Needed: a nut that holds the bearings of a camera gimbal's motor on their hollow stainless shaft. Heights are along the shaft.

The shaft has an M12 x 0.5 thread from 3 to 6. At 6 begins the inner ring of a thin bearing, 12 x 21 x 5; this ring is 14.9 across, and the fixed outer ring begins at 15.5. Unthreaded journal follows the thread. From 0 to 3 sits a ring magnet, 18 mm across, which is fitted after the nut and read by an angle sensor; its field must not be disturbed. All this lies in a pocket of 23 mm diameter that is open toward the magnet's side, from where the nut is tightened.

A bump can pull on the shaft with 115 N. Some damp gets in. Three motors per rover, 120 nuts a year.

Brass answers two needs at once. It does not disturb the magnet's field, and its fine thread does not seize on stainless steel. I turn the nut from 16 mm hexagon bar, so the flats come with the stock.

There are 3 mm between magnet and bearing. The nut takes 2.8 and leaves 0.2 mm clear of the magnet. Across its corners it measures 18.5 mm, so a thin-walled socket fits into the 23 mm pocket.

The last 0.5 mm is turned down to a collar of 14.8 mm. It presses on the bearing's inner ring only and cannot rub the outer one. A relief of 12.8 mm diameter, 0.6 mm deep, lets the nut pass the end of the shaft's thread and seat fully.

That leaves 2.2 mm of thread. About half of its cylinder, π x 12 x 2.2 / 2 = 41 mm², carries 115 N at 3 MPa.

The model, in CadQuery:

```python
"""Shaft nut."""

import math

import cadquery as cq

THIN = (12, 21, 5)
THIN_Z = (6, 22.5)
THIN_RING = 14.8
ENCODER_RING = (18, 10, 3)  # gives the angle sensor 45 to 100 mT in its plane, all round
NUT_FLATS = 16
NUT_Z = ENCODER_RING[2] + 0.2
NUT_RELIEF = (12.8, 0.6)

LEAD_IN = 0.5

nut = (
    cq.Workplane("XY")
    .workplane(offset=NUT_Z)
    .polygon(6, NUT_FLATS / math.cos(math.pi / 6))
    .extrude(THIN_Z[0] - LEAD_IN - NUT_Z)
    .faces(">Z")
    .workplane()
    .circle(THIN_RING / 2)
    .extrude(LEAD_IN)
    .faces(">Z")
    .workplane()
    .cboreHole(THIN[0], *NUT_RELIEF)
)

result = nut
```
